- Two of these hold a resolver's stator on a motor's rear shield. Loosened, they must let it turn by hand for alignment.
- Datum: the shield's end face, z = 0, and the resolver's axis.
- Resolver: 36.83 diameter. Its rim stands 1.4 above the datum; above the rim is a groove 2 wide, 34.4 in diameter.
- Screw: M3 x 8 cap screw, head 5.5, parallel to the axis and 22 from it, into a boss 6.9 across.
- Load: only the resolver's own weight and vibration.
- Dry, enclosed space, warm from the motor.
- 6,000 a year.

A round clamp works at any angle, so nobody has to orient it, and it can be turned complete in one chucking. Free-cutting steel 11SMnPb30, zinc-plated, is enough for this load.

The lip is 9.2 mm in diameter and reaches to 17.4 mm from the resolver's axis: 1 mm over the rim and 0.2 mm short of the groove's floor. It is 1.5 mm thick in a 2 mm groove. The heel is 6.8 mm in diameter and clears the rim by about 0.2 mm, so the stator can turn past it.

The heel is 1.25 mm high where the rim stands 1.4 mm. The lip therefore touches first with 0.15 mm left under the heel, and the screw tips the heel onto the shield. That way the rim is always gripped, with a little under half of the screw's pull. The 3.4 mm hole leaves the screw room for the tilt.

The part in FreeCAD (millimetres):

```python
"""Resolver clamp. The lip bears on the resolver's rim first; the screw then tips the heel onto the shield.

Origin: the screw's axis, 22 from the resolver's, at the foot of the heel, which stands 0.15 above the shield's face when the lip touches.
"""

import FreeCAD as App
import Part
from FreeCAD import Vector

CLEARANCE = {2.5: 2.9, 3: 3.4, 4: 4.5}
RESOLVER_RIM = 2.4
REGISTER_DEPTH = 1
CLAMP_D = 9.2
CLAMP_HEEL_D = 6.8
CLAMP_LIP = 1.5
CLAMP_GRIP = 0.15
CLAMP_HEEL = RESOLVER_RIM - REGISTER_DEPTH - CLAMP_GRIP


hole, top = CLEARANCE[3] / 2, CLAMP_HEEL + CLAMP_LIP
heel = Part.makeCylinder(CLAMP_HEEL_D / 2, CLAMP_HEEL)
lip = Part.makeCylinder(CLAMP_D / 2, CLAMP_LIP, Vector(0, 0, CLAMP_HEEL))
clamp = heel.fuse(lip).cut(Part.makeCylinder(hole, top + 2, Vector(0, 0, -1))).removeSplitter()

result = clamp
Part.show(result)
```
